This is the user's side of the two-part case of a portable mains compressor; 100,000 are needed a year. Measure x from the left end, y up from the floor and z forward from the joint with the rear half. The pump hangs in four rubber mounts, 18 mm across and 16 thick, centred at z = 46.3 on (91, 122), (112, 28), (243, 122) and (251, 74). The motor stands at x = 135, in an 86 mm rubber ring at y = 166. A 13 mm hose and a cord guard with a 13 mm neck run along x at z = 46, at y = 150 and 252. A 22 x 30 mm switch sits at (225, 226), turned 15 degrees. A door, hinged at (327, 63) on an axis turned 18 degrees, closes a store that must be shut off from the drive. The product weighs 6.4 kg and is carried by its case. Cooling air must pass, but no 12 mm finger.

The shell has to hold many things at fixed places, so it is one injection moulding in polypropylene, with everything inside standing along the mould's pull. Walls are 3 mm.

Each mount slides over a post, 8.4 mm across, with a 3.3 mm pilot hole for a tapping screw. Four short ribs round the post carry the mount's face. Similar bosses take the case screws and the clamps for hose and cord, which rest on ribs between them.

Thin drafted walls guide the cooling air and end 2.5 mm past the joint, with round gaps for motor and fan. A thicker wall shuts off the store; where hose and cord pass, it stops at z = 46 so that they can be laid in, and the rear half closes it there. Vent slots are 6 to 7.5 mm wide, so a finger stays out.

A lip 1.3 mm thick and 2.5 high enters the rear half and lines up the joint. The switch sits in a recess, where a knock is less likely to reach it. The door's eyes are open toward the front, so the door snaps in without a separate hinge pin.

The model, in build123d:

```python
"""Front shell."""

from functools import cache
from math import cos, radians, sin, tan
from build123d import *

CUT = Mode.SUBTRACT
COMMON = Mode.INTERSECT


def outline(corners, inset=0):
    """A polygon of corners (x, y) or (x, y, radius), with its sides moved in by inset."""
    if sum(a[0] * b[1] - a[1] * b[0] for a, b in zip(corners, corners[1:] + corners[:1])) < 0:
        corners = corners[::-1]
    points, radii = [], []
    for a, b, c in zip(corners[-1:] + corners, corners, corners[1:] + corners[:1]):
        u, v = [Vector(p[1] - q[1], q[0] - p[0]).normalized() for p, q in ((a, b), (b, c))]
        points.append(Vector(b[:2]) + (u + v) * (inset / (1 + u.dot(v))))
        radii.append(b[2] - (inset if u.cross(v).Z > 0 else -inset) if len(b) == 3 else 0)
    with BuildSketch(mode=Mode.PRIVATE) as s:
        Polygon(*points, align=None)
        for point, radius in zip(points, radii):
            if radius > 0:
                fillet(s.vertices().sort_by_distance(point)[0], radius)
    return s.sketch


def turned(profile):
    """A profile of (radius, z), revolved about z."""
    with BuildPart(mode=Mode.PRIVATE) as p:
        with BuildSketch(Plane.XZ):
            add(outline(profile))
        revolve(axis=Axis.Z)
    return p.part


def post(d, z0, z1, draft=0):
    """A round post, d across at z0, that narrows toward z1."""
    return turned([(0, z0), (d / 2, z0), (d / 2 - abs(z1 - z0) * tan(radians(draft)), z1), (0, z1)])


def prism(corners, z0, z1, draft=0, inset=0):
    """An outline at z0, drawn out to z1 with draft."""
    with BuildPart(mode=Mode.PRIVATE) as p:
        with BuildSketch(Plane.XY.offset(z0)):
            add(outline(corners, inset))
        extrude(amount=z1 - z0)
    if not draft:
        return p.part
    sides = [f for f in p.faces() if abs(f.normal_at().Z) < 0.5]
    return p.part.solid().draft(sides, Plane((0, 0, z0), z_dir=(0, 0, z1 - z0)), draft)


def rect(x0, y0, x1, y1, *radius):
    return [(x, y, *radius) for x, y in ((x0, y0), (x1, y0), (x1, y1), (x0, y1))]


def creases(part, angle):
    """The edges above z = 0 at which two faces meet at more than this angle."""
    sides = {}
    for face in part.faces():
        for edge in face.edges():
            sides.setdefault(edge, []).append(face.normal_at(edge @ 0.5))
    return [e for e, n in sides.items() if len(n) == 2 and n[0].get_angle(n[1]) > angle and (e @ 0.5).Z > 0.01]


def frame(origin, z_dir, x_dir=(0, 1, 0)):
    return Plane(origin=origin, x_dir=x_dir, z_dir=z_dir).location


LENGTH, HALF, WALL, SLANT = 469, 70, 3, 15
CORNER_LEFT, CORNER_RIGHT, CHIN, CHIN_SLOPE = 43, 22, 32, 25
SKIDS = (75, 415)  # level ribs that it stands on
SIDE = [(-9, 0.4), (480, 0.4), (480, 268), (429, 338, 50), (340, 345), (340, 380), (-9, 380)]
DECK = [(-40, -40), (520, -40), (520, 359), (236, 290), (-40, 290)]
CROWN = [(-200, -5), (400, -5), (400, 10), (199, 64), (136, HALF), (-200, HALF)]  # across the slant
SHOULDER_AT, SHOULDER_SLOPE = (55, 257), 30
SHOULDER = [(-500, -5), (0.5, -5), (-3, 46, 60), (-34, 82), (-500, 82)]
POST = [(83, 250), (152, 250), (152, 283), (141, 303, 30), (159, 357), (140, 357)]
POST_FACE = [(150, -5), (320, -5), (320, 9), (200, 77), (150, 77)]
HANDLE_HALF, HANDLE_TOP, PAD_RISE, PAD_SINK = 18, 364, 1, 0.5
HANDLE = [(-1, 134), (434, 134), (434, 335, 14), (352, HANDLE_TOP, 300), (91, HANDLE_TOP, 16), (42, 333, 300), (-1, 299, 14)]
HANDLE_HOLE = [(28, 200), (310, 200), (310, 330, 16), (98, 330, 14), (28, 280, 18)]
SIDE_PAD = ([(-20, 326), (40, 270), (103, 310), (103, 380), (-20, 380)], [((25 - 1.6 * k, 293.5 + 2.8 * k), (87, 337.8 + 3.9 * k)) for k in range(4)])  # its zone, its grooves
TOP_PAD = ([(164, 322), (288, 322), (420, 361), (420, 380), (170, 380)], [((177, 344.5 + 3.3 * k), (294 + 3 * k, 344.5 + 3.3 * k)) for k in range(4)])
LOUVRE_TOP, LOUVRE_PITCH, LOUVRES, SLOT, GROOVE = 127, 13.3, 9, 6.4, 1.6
LOUVRE_BLIND = [(9, 150), (31, 60), (31, 10), (160, 10), (150, 70), (75, 175), (48, 170), (114, 74), (80, 65), (18, 153)]
LOUVRE_RAMP = [(-12, 0.3), (-3, -1.4), (0.3, -1.4), (1.5, 0.3)]  # the bars run down into a gutter along their ends
GUTTER_BACK = [(-9, -2.7), (-4, -4.2), (2, -4.2), (4, -2.7)]  # keeps the wall whole behind it
LABEL = [(82, 149, 7), (139, 59, 7), (233, 83, 7), (173, 174, 7)]
SWITCH = Pos(225, 226, 59) * Rot(0, 0, SLANT)  # on the floor of its recess
HINGE = Pos(327, 63, HALF - 5) * Rot(0, 0, 18)
DOOR = [(-17, 8.5, 8), (122.5, 8.5, 8), (167, 145.5, 10), (-36, 145.5, 10)]
DOOR_OPEN = 111
DOOR_PIN = 4
LUGS = (2, 104)
CATCH = 64
CATCH_RIM = 153.2
THROAT = 3.3
CATCH_DIP = [(CATCH - 12, 140), (CATCH + 12, 140), (CATCH + 12, 165, 11), (CATCH - 12, 165, 11)]  # room for a finger
DOOR_TABS = [(-26.5, 77, 188), (144.7, 77, -18)]
PARTITION = [(280, -5), (280, 90), (240, 175), (257, 204), (296, 217), (296, 312)]  # shuts the storage room off from the mains and the drive
BODY_SCREWS, BOSS_TOP = [(22, 170), (62, 21), (296, 20), (440, 20), (425, 292)], 32
HANDLE_SCREWS = [(14, 280), (112, 347), (350, 331)]
PILOT, BOSS = 3.3, 8.4  # for ST4.2 thread-forming screws
PUMP_X = 197
PUMP_Z = 66
EARS = [(-106, 56), (-85, -38), (46, 56), (54, 8)]  # from the crank
MOUNT_DEPTH = 46.3
MOUNT_SEAT = 7.2
LINE_DEPTH = 46
CLAMP_PITCH = 26
PINCHED = 11.6
GUARD_D = 16
CLAMPS = [(224, 150), (274, 252)]  # hose, cord
LIP, LIP_INSET = 2.5, 1.7
SPLIT = [(-20, -LIP), (126, -LIP), (132, LINE_DEPTH), (270, LINE_DEPTH), (276, -LIP), (400, -LIP), (400, 80), (-20, 80)]
PLENUM, LID, STATOR_WALL, FAN_WALL, DUCT_LEFT, DUCT_RIGHT = 33, 103, 166, 220.5, 86, 188.5
GUIDES = [[(149, -5), (133, PLENUM), (280, PLENUM)], [(100, LID), (274, LID)], [(-5, 335), (61, FAN_WALL), (DUCT_RIGHT, FAN_WALL)],
          [(DUCT_LEFT, FAN_WALL), (DUCT_LEFT, STATOR_WALL), (DUCT_RIGHT, STATOR_WALL), (DUCT_RIGHT, 370)]]
PUMP_EYE, MOTOR_EYE, CRADLE, LEAD_HOLE = 56, 50, 86, (DUCT_RIGHT, 201, -LIP)
FRONT_TRAY = [(90, -9), (263, -9), (261, 51), (90, 51)]
ROOT_RELIEF = [(20, 240), (27, 233), (36, 241.5), (29.5, 243.5), (24.6, 249)]  # evens the wall at the small grip's root


def across(corners, inset, angle=0, at=(0, 0)):
    """A section (up, outward), drawn out along the case at an angle."""
    return Pos(at) * Rot(0, 0, angle) * Plane.YZ.location * prism(corners, -600, 600, inset=inset)


@cache
def body(inset):
    """The half body, or what lies `inset` under its skin."""
    lean, knee = HALF * tan(radians(2)), -CHIN - inset * tan(radians(CHIN_SLOPE / 2))
    plan = [(-lean, -HALF), (LENGTH + lean, -HALF), (LENGTH - lean, HALF, CORNER_RIGHT), (lean, HALF, CORNER_LEFT)]
    with BuildPart(mode=Mode.PRIVATE) as p:
        with Locations(Plane.XZ):
            add([prism(plan, knee, -400, 0, inset), prism(plan, knee, 1, CHIN_SLOPE, inset)])
        add(prism(SIDE, 0, HALF + 5, 2, inset), mode=COMMON)
        add(prism(DECK, 0, HALF + 5, 7, inset), mode=COMMON)
        add(across(CROWN, inset, SLANT), mode=COMMON)
        add(across(SHOULDER, inset, SHOULDER_SLOPE, SHOULDER_AT), mode=COMMON)
    return p.part


@cache
def pillar(inset):
    """The post between the two grips."""
    with BuildPart(mode=Mode.PRIVATE) as p:
        add(prism(POST, 0, HALF, 4, inset))
        for section in (CROWN, POST_FACE):
            add(across(section, inset, SLANT), mode=COMMON)
    return p.part


@cache
def handle(inset):
    with BuildPart(mode=Mode.PRIVATE) as p:
        add(prism(HANDLE, 0, HANDLE_HALF - inset, 3, inset))
        add(prism(HANDLE_HOLE, 0, HANDLE_HALF + 2, -3, -inset), mode=CUT)
        fillet(p.faces().sort_by(Axis.Z)[-1].outer_wire().edges(), 8 - inset)
        fillet(p.faces().filter_by(Axis.Z).sort_by(Axis.Z)[-1].inner_wires()[0].edges(), 11 - inset)
    return p.part


def slot(a, b, width, z0, draft=0.7, z1=HALF + 2):
    """A cutter from a to b, `width` wide at the face and narrower toward the seam."""
    way = Vector(b) - Vector(a)
    return Pos(a) * Rot(0, 0, way.get_signed_angle(Vector(1, 0))) * prism(rect(0, -width / 2, way.length, width / 2), z1, z0, draft)


def on_slant(x, v):
    return x, v / cos(radians(SLANT)) + x * tan(radians(SLANT))


def louvre_end(row):
    return on_slant(70 + 8.1 * row, LOUVRE_TOP - LOUVRE_PITCH * row)


def gutter(section):
    """A section (across, outward), drawn along the ends of eight louvres."""
    run = Vector(louvre_end(7)) - Vector(louvre_end(0))
    return frame((*louvre_end(0), HALF), run, Vector(0, 0, 1).cross(run)) * prism(section, -3, run.length + 3)


@cache
def hull(inset):
    with BuildPart(mode=Mode.PRIVATE) as p:
        add([body(inset), pillar(inset), handle(inset)])
    return p.part


def seam(inset, depth):
    """The hull's section at the seam, drawn out by depth."""
    return Solid.extrude(hull(inset).faces().sort_by(Axis.Z)[0], (0, 0, depth))


def soft_pad(zone, grooves):
    """A soft skin, moulded over the handle."""
    floor = HANDLE_HALF + PAD_RISE - 0.6
    with BuildPart(mode=Mode.PRIVATE) as p:
        add(handle(-PAD_RISE) & prism(zone, 0, HALF, 2))
        add([handle(PAD_SINK)] + [slot(a, b, 1.4, floor, 0, floor + 1) for a, b in grooves], mode=CUT)
    return p.part


@cache
def half_case():
    """What both shells share outside: body, handle, seats of the pads, louvres and vents."""
    with BuildPart(mode=Mode.PRIVATE) as p:
        add(body(0))
        fillet(creases(p.part, 35), 5)
        add(handle(0))
        roots = [e for e in p.edges(Select.NEW) if (e @ 0.5).Z > 0.01 and (e @ 0.5).Y > 223]
        fillet(roots, 6)
        add(pillar(0).fillet(3, [e for e in creases(pillar(0), 60) if 252 < (e @ 0.5).Y < 355]))
        add([soft_pad(*pad) for pad in (SIDE_PAD, TOP_PAD)], mode=CUT)
        rows = [LOUVRE_TOP - LOUVRE_PITCH * k for k in range(LOUVRES)]
        louvres = [slot(on_slant(-15, v), louvre_end(k), SLOT, 9) for k, v in enumerate(rows)]
        add(Part(louvres) - (body(GROOVE) & prism(LOUVRE_BLIND, 0, HALF)), mode=CUT)
        add(gutter(LOUVRE_RAMP), mode=CUT)
        ribs = [slot(on_slant(LENGTH - 20, v - 2), on_slant(LENGTH + 9, v - 2), SLOT, 9) for v in rows[:8]]
        ribs += [slot((182 + 13 * k, 278), (182 + 13 * k, 300), SLOT, 9) for k in range(4)]
        add(Part(ribs) - body(GROOVE), mode=CUT)
        add([slot((157 + LOUVRE_PITCH * k, -5), (143 + LOUVRE_PITCH * k, 29), SLOT, 12) for k in range(9)], mode=CUT)
        add([slot((110 + 11.2 * k, 252.5 + 1.5 * k), (106 + 11.2 * k, 282), 6, 42) for k in range(6)], mode=CUT)
        add([Pos(SHOULDER_AT) * Rot(0, 0, SHOULDER_SLOPE) * slot((u, -7), (u, 6), 7.5, 14) for u in (0, 19, 38)], mode=CUT)
        add([prism([(x - 1, 0), (x + 1, 0), (x + 4, 3), (x - 4, 3)], 0, 52) for x in SKIDS])
        add(prism(LABEL, HALF - 0.6, HALF + 1), mode=CUT)
    return p.part


def boss(top):
    return post(BOSS, top, HALF, -0.5) - post(PILOT, top, HALF)


def wall(path, root, edge):
    """A drafted wall along a path, from the face down to its edge."""
    normals = [Vector(a[1] - b[1], b[0] - a[0]).normalized() for a, b in zip(path, path[1:])]
    mitres = [(u + v) * (root / 2 / (1 + u.dot(v))) for u, v in zip(normals[:1] + normals, normals + normals[-1:])]
    left, right = ([(x + side * m.X, y + side * m.Y) for (x, y), m in zip(path, mitres)] for side in (1, -1))
    return prism(left + right[::-1], HALF, edge, 0.5)


def passages(side):
    return [Pos(x, y, side * LINE_DEPTH) * Rot(0, 90, 0) * post(GUARD_D - 0.6, 0, 40) for x, y in CLAMPS]


def front_partition():
    return (wall(PARTITION, 3.4, -LIP - 1) & across(SPLIT, 0)) - passages(1)


def air_guides(edge, tray):
    motor_x = PUMP_X - CENTRES
    with BuildPart(mode=Mode.PRIVATE) as p:
        add([wall(path, 2.8, edge) for path in GUIDES])
        for x, y, d in ((PUMP_X, PLENUM, PUMP_EYE), (motor_x, STATOR_WALL, CRADLE), (motor_x, FAN_WALL, MOTOR_EYE)):
            with BuildSketch(Plane.XZ.offset(-y)):
                add(upright_slot(x, -9, 0, d))
            extrude(amount=5, both=True, mode=CUT)
        add([Plane.XZ.offset(-LID).location * prism(tray, -5, 5), Pos(LEAD_HOLE) * Rot(0, 90, 0) * post(8, -5, 5)], mode=CUT)
    return p.part


@cache
def front_outside():
    """The front shell before it is hollowed."""
    stop = 5 * (1 - cos(radians(DOOR_OPEN))) / sin(radians(DOOR_OPEN))  # where the open door's lugs meet the face
    with BuildPart(mode=Mode.PRIVATE) as p:
        add([half_case(), seam(LIP_INSET, -LIP)])
        with Locations(SWITCH):
            add([prism(rect(-16.5, -20.5, 16.5, 20.5), 0, 14, -29), prism(rect(-11.1, -15.1, 11.1, 15.1), -4, 1)], mode=CUT)
        with Locations(HINGE):
            add([prism(DOOR, 0, 6, -1), prism(DOOR, -6, 1, 0, 3)], mode=CUT)
            add(prism(CATCH_DIP, 0, 6, -1), mode=CUT)
            add(prism(rect(CATCH - 11, 135, CATCH + 11, CATCH_RIM), -6, 1), mode=CUT)
            add([Pos(u, v) * Rot(0, 0, a) * prism(rect(-6, -8, 0, 8), -6, 1) for u, v, a in DOOR_TABS], mode=CUT)
            for u in LUGS:
                add([prism(rect(u - 2.4, -stop, u + 2.4, 14), -7, 6), prism(rect(u - 7, -THROAT / 2, u + 7, THROAT / 2), 0, 6)], mode=CUT)
                add(Pos(u, 0) * Rot(0, 90, 0) * post(DOOR_PIN + 0.2, -7, 7), mode=CUT)
    return p.part


@cache
def front_room():
    """The inside of the front shell, round its bosses, frames, partition and air guides."""
    with BuildPart(mode=Mode.PRIVATE) as p:
        add([hull(WALL), seam(WALL, -LIP), prism(ROOT_RELIEF, -LIP, 13, 1)])
        add([front_partition(), air_guides(-LIP, FRONT_TRAY), gutter(GUTTER_BACK)], mode=CUT)
        add([Pos(at) * boss(BOSS_TOP) for at in BODY_SCREWS] + [Pos(at) * boss(0) for at in HANDLE_SCREWS], mode=CUT)
        add([Pos(PUMP_X + x, PUMP_Z + y) * boss(MOUNT_DEPTH - MOUNT_SEAT) for x, y in EARS], mode=CUT)
        add([Pos(PUMP_X + x, PUMP_Z + y) * Rot(0, 0, SLANT + 90 * k) * slot((3, 0), (9.5, 0), 2.4, MOUNT_DEPTH + MOUNT_SEAT) for x, y in EARS for k in range(4)], mode=CUT)
        for x, y in CLAMPS:
            add([Pos(x, y + side * CLAMP_PITCH / 2) * boss(LINE_DEPTH) for side in (-1, 1)], mode=CUT)
            add(slot((x, y - 11), (x, y + 11), 2.8, LINE_DEPTH + PINCHED / 2), mode=CUT)
        add(SWITCH * prism(rect(-18, -22, 18, 22), -2.5, 11, -29), mode=CUT)
        with Locations(HINGE):
            add([prism(DOOR, -2.5, 4, -1, -2.5), prism(CATCH_DIP, -2.5, 4, -1, -2.5)], mode=CUT)
            add([prism(rect(u - 6.4, -10, u + 6.4, 9), -5, 4, -1) for u in LUGS], mode=CUT)
    return p.part


CENTRES = 61.75


def upright_slot(x, y0, y1, width):
    with BuildSketch(mode=Mode.PRIVATE) as s:
        SlotCenterPoint((x, (y0 + y1) / 2), (x, y1), width)
    return s.sketch


with BuildPart() as p:
    add(front_outside())
    add(front_room(), mode=CUT)

result = p.part
```
